Closing the motor side of a reducer's output carrier, this piece seats on three posts at 0, 120 and 240 degrees, each with two M12 threads 66 mm out and 18 mm either side of its middle, and 10 mm dowels at radii 54, 51 and 51 mm. Measured down from that seating face, it carries a 180 × 22 mm main bearing from 0 to 22 mm, clamped through a 196 mm spacer ring about 2 mm thick, and three 47 mm bearing cups at radius 52.5 mm and 60, 180 and 300 degrees, from 5 to 16.5 mm, each backed by a 3.2 mm shim and a 1.75 mm bore ring; a 42 mm shaft turns in the centre. Half the output torque comes through it, up to 3,920 N m, nothing may stand more than 32 mm below the seating face, and 5,000 are needed a year.

The plate is ductile iron, sand-cast, turned and bored. The cups and main bearing must line up with those in the carrier, so it is then reamed and ground on its seats while screwed to its own carrier.

A rim reaches 29 mm down and forms the shoulder that pushes the spacer and inner ring home. Inside the rim, a 174 mm recess is left as cast at 25 mm, since nothing seats there. The main seat is 180.03 mm for a press fit, with a 2 mm relief at the shoulder.

Screw heads sink into 20 mm holes that stop 14 mm below the seating face. A 12 mm head on a 1.5 mm lock washer then ends at 27.5 mm, inside the rim. The cup bores are 46.97 mm, each with a groove for its ring. They run right through, so the cups can be pressed in from outside after the plate is screwed down. The 47 mm passage clears the shaft by 2.5 mm.

CAD program (CadQuery, mm):

```python
"""End plate. Its seating face is at z = 29, facing up, and its rim ends at z = 0."""

from math import cos, radians, sin
import cadquery as cq

LAND_BOTTOM = 29
PASSAGE_D = 47  # for the shaft in the centre
MAIN_ID = 180
MAIN_W = 22
TAPER_OD = 47
TAPER_W = 15
WASHER_T = 1.5
SHIM_T = 3.2
RING_T, RING_GROOVE_D, RING_GROOVE_W = 1.75, 49.5, 1.85  # DIN 472
SPACER_D, SPACER_T, PRELOAD = 196, 2, 0.03  # with bearings of full width; the screws squeeze the stack by the preload
MAIN_SEAT = MAIN_ID + 0.03
CUP_BORE = TAPER_OD - 0.03  # N6: the cups carry the output torque both ways, so they sit without play
SEAT_RELIEF = 2
RELIEF_DEPTH = 0.3
LOWER_CONE_Z = LAND_BOTTOM - WASHER_T
LOWER_RING_Z = LOWER_CONE_Z - TAPER_W - SHIM_T
LOWER_GROOVE_BOTTOM = LOWER_RING_Z - RING_T
DOWEL_D = 10
LAND_ANGLES, CRANK_ANGLES = (0, 120, 240), (60, 180, 300)
SCREW_X = 66
SCREW_Y = 18
POST_DOWEL_RADII = (54, 51, 51)
POST_DOWEL_HOLE = DOWEL_D - 0.02
MOUTH = 0.5
PLATE_SHOULDER_Z = LAND_BOTTOM - MAIN_W - SPACER_T + PRELOAD
RECESS_D, RECESS_Z = 174, 4  # left as cast
SCREW_HOLE, HEAD_HOLE, HEAD_Z = 13.5, 20, 15
MODULE = 1.25
INPUT_TEETH = 16
GEAR_TEETH = 68
CRANK_R = MODULE * (INPUT_TEETH + GEAR_TEETH) / 2
PLATE_OUTLINE = [
    (PASSAGE_D, RECESS_Z, 0), (RECESS_D - 2 * RECESS_Z, RECESS_Z, 0), (RECESS_D, 0, 0), (SPACER_D, 0, 1), (SPACER_D, PLATE_SHOULDER_Z, 0.5),
    (MAIN_SEAT, PLATE_SHOULDER_Z, 0), (MAIN_SEAT, LAND_BOTTOM, 1), (PASSAGE_D, LAND_BOTTOM, 0.5)]


def polar(r, angle):
    return r * cos(radians(angle)), r * sin(radians(angle))


def on_lands(points):
    """Points of the first post, on all three."""
    return [(x * cos(radians(a)) - y * sin(radians(a)), x * sin(radians(a)) + y * cos(radians(a))) for a in LAND_ANGLES for x, y in points]


CRANKS_AT = [polar(CRANK_R, a) for a in CRANK_ANGLES]
SCREWS_AT = on_lands([(SCREW_X, -SCREW_Y), (SCREW_X, SCREW_Y)])
DOWELS_AT = [polar(r, a) for r, a in zip(POST_DOWEL_RADII, LAND_ANGLES)]


def chamfered(outline):
    """The outline's points as (radius, height), with its chamfers cut."""
    corners, points = [cq.Vector(d / 2, z, 0) for d, z, _ in outline], []
    for k, (corner, (*_, size)) in enumerate(zip(corners, outline)):
        neighbours = corners[k - 1], corners[(k + 1) % len(corners)]
        points += [corner + (n - corner).normalized() * size for n in neighbours] if size else [corner]
    return [(p.x, p.y) for p in points]


def turned(outline):
    return cq.Workplane("XZ").polyline(chamfered(outline)).close().revolve(360, (0, 0, 0), (0, 1, 0))


def through_hole(d, bottom, top, mouth=MOUTH):
    """A hole with both mouths chamfered."""
    return turned([(0, bottom, 0), (d + 2 * mouth, bottom, 0), (d, bottom + mouth, 0), (d, top - mouth, 0), (d + 2 * mouth, top, 0), (0, top, 0)])


def relief(d, z, width):
    """A groove in the seat of diameter d, from z upward."""
    return cq.Workplane("XY", origin=(0, 0, z)).circle(d / 2 + RELIEF_DEPTH).circle(d / 2 - RELIEF_DEPTH).extrude(width)


plate = turned(PLATE_OUTLINE).cut(relief(MAIN_ID, PLATE_SHOULDER_Z, SEAT_RELIEF))
for d, places in (CUP_BORE, CRANKS_AT), (POST_DOWEL_HOLE, DOWELS_AT), (SCREW_HOLE, SCREWS_AT):
    hole = through_hole(d, RECESS_Z, LAND_BOTTOM)
    for x, y in places:
        plate = plate.cut(hole.translate((x, y, 0)))

ring_grooves = (
    cq.Workplane("XY", origin=(0, 0, LOWER_GROOVE_BOTTOM))
    .pushPoints(CRANKS_AT)
    .circle(RING_GROOVE_D / 2)
    .extrude(RING_GROOVE_W)
)
head_holes = cq.Workplane("XY").pushPoints(SCREWS_AT).circle(HEAD_HOLE / 2).extrude(HEAD_Z)

result = plate.cut(ring_grooves).cut(head_holes)
```
